Inside the oil case of a vacuum pump, two things throw oil upward: a 1 mm jet at 1.6 bar, and the exhaust valves. Keep both from flying straight into the exhaust port.

Measure u along the pump block from its rear end, y sideways and z up from the shaft, in mm.
- Jet: u 90, y 0, its head's top at z 66, pointing up.
- Valve ports: u 48 and u 109, at z −26 on the block's flat side, which stands at y 57.
- Exhaust port: u 27, y −40, opening at z 98.
- Fixing: two M4 threads in the flat side at u 8 and 28, z 38.
- Room: block top z 65; a plate rises at u 120; the case wall is at y 79.

Gas must still get past. Hot oil and solvent vapour all round; no load but the spray. 2,400 a year.

One folded sheet does both jobs: a flat roof over the jet, and a leg down to the two threads. I cut it by laser from 2 mm stainless 304, which needs no coating in hot oil and solvent vapour, and bend it once with an inner radius of 2.

The roof's underside is at z 71, 5 above the jet's head. It runs from u 0 to 113 and reaches 8 past the jet's axis toward the exhaust side, so the upright jet hits metal.

The leg takes the first 36 of the length and lies flat on the block's side, with its holes at z 38. Beside it the roof runs on outward as a hood, 19 past the flat side to y 76. It reaches over the centres of both valve ports and leaves about 3 to the case wall. A slit 3 wide parts hood and leg so that the leg can fold alone. Gas passes round the open ends.

The model, in CadQuery:

```python
"""Baffle.

It is drawn upside down: z points down from the roof's top face, which lies at the brief's z 73.
x runs outward from the block's flat side, at the brief's y 57, and y is the brief's u.
"""

import cadquery as cq

CLEAR = {3: 3.4, 4: 4.5, 5: 5.5, 6: 6.6, 8: 9}
BAFFLE_L, BAFFLE_W, BAFFLE_HOOD, BAFFLE_Z, BAFFLE_T, BAFFLE_LEG, BAFFLE_FOOT, BAFFLE_HOLES = 113, 65, 19, 73, 2, 36, 38, (8, 28)


def baffle_leg():
    """The roof lies over the oil jet toward -x; the leg is folded from it, with its inner face on x = 0."""
    holes_at = BAFFLE_Z - BAFFLE_FOOT
    leg = (
        cq.Workplane("XZ")
        .moveTo(-3 * BAFFLE_T, 0)
        .lineTo(-BAFFLE_T, 0)
        .tangentArcPoint((2 * BAFFLE_T, 2 * BAFFLE_T))
        .lineTo(BAFFLE_T, holes_at + 8)
        .lineTo(0, holes_at + 8)
        .lineTo(0, 2 * BAFFLE_T)
        .tangentArcPoint((-BAFFLE_T, -BAFFLE_T))
        .lineTo(-3 * BAFFLE_T, BAFFLE_T)
        .close()
        .extrude(-BAFFLE_LEG)
        .faces(">Z").edges("|X").fillet(4)
    )
    holes = (
        cq.Workplane("YZ")
        .pushPoints([(s, holes_at) for s in BAFFLE_HOLES])
        .circle(CLEAR[4] / 2)
        .extrude(BAFFLE_T)
    )
    return leg.cut(holes)


def baffle_roof():
    """Beside the leg it runs on as a hood over the valve ports."""
    roof = (
        cq.Workplane("XY", origin=(-BAFFLE_W, 0, 0))
        .box(BAFFLE_W + BAFFLE_HOOD, BAFFLE_L, BAFFLE_T, centered=False)
        .edges("|Z").fillet(4)
    )
    notch = (
        cq.Workplane("XY", origin=(-3 * BAFFLE_T, 0, 0))
        .box(BAFFLE_W, BAFFLE_LEG + 3, BAFFLE_T, centered=False)
    )
    return roof.cut(notch)


result = baffle_roof().union(baffle_leg())
```
